A small drone's rotor blade has to swing freely on its motor yet stay on at 13,000 rpm, when it pulls sideways with 66 N. The blade's root has a 3.5 mm bore through 4.0 mm of height, then a recess 4.6 mm wide and 1.1 deep; below it the aluminium bell is 3 mm thick, threaded M2 with the top 0.6 mm relieved, and fixed windings lie 0.4 mm under the bell. This part joins the two, must come out with a small screwdriver when a blade is damaged, and is used outdoors at 480,000 a year.

The blade must never be clamped, so the screw needs a shoulder that bottoms on the bell. I make it 4.2 mm high, 0.2 more than the blade's bore, and 3.3 mm across in the 3.5 mm bore.

The blade's mass lies about 3.1 mm above its underside, so with the blade raised by its 0.2 mm of play the pull acts about 3.3 mm above the bell: 66 x 3.3 = 218 N mm. That bends the shoulder at only 62 MPa. To keep the shoulder from tipping on its 1.65 mm radius, the thread must hold about 132 N of tension, or 64 MPa in M2. Hardening to class 10.9 leaves room for tightening and for blade strikes. The swinging blade can work so short a screw loose, so its thread gets a removable locking compound, fresh at every change of blades.

The threaded end is 2.9 mm long, using nearly the bell's full thickness without reaching the windings. The head, 4.4 mm across and 1.1 high, fits the recess and takes a cross drive 1 mm deep. Half a million a year calls for heading and thread rolling, and nickel plating protects the steel.

The part in CadQuery (millimetres):

```python
"""Blade screw. Shoulder screw of class 10.9; its origin is the shoulder that bottoms on the bell."""

import cadquery as cq

SIDES = (1, -1)
BLADE_HEAD, BLADE_SHOULDER, BLADE_THREAD = (4.4, 1.1), (3.3, 4.2), (2, 2.9)  # diameter, length


def cross_recess(span, width):
    a, b = span / 2, width / 2
    return [p for s in SIDES for p in ((s * a, -s * b), (s * a, s * b), (s * b, s * b), (s * b, s * a), (-s * b, s * a), (-s * b, s * b))]


BLADE_RECESS = (2.2, 0.6, 1.0)  # span, width, depth

top = BLADE_SHOULDER[1] + BLADE_HEAD[1]
screw = (
    cq.Workplane("XY")
    .circle(BLADE_SHOULDER[0] / 2)
    .extrude(BLADE_SHOULDER[1])
    .faces(">Z")
    .workplane()
    .circle(BLADE_HEAD[0] / 2)
    .extrude(BLADE_HEAD[1])
    .faces("<Z")
    .workplane()
    .circle(BLADE_THREAD[0] / 2)
    .extrude(BLADE_THREAD[1])
    .faces("<Z or >Z")
    .edges()
    .chamfer(0.2)
)
recess = (
    cq.Workplane("XY", origin=(0, 0, top))
    .polyline(cross_recess(*BLADE_RECESS[:2]))
    .close()
    .extrude(-BLADE_RECESS[2])
)

result = screw.cut(recess)
```
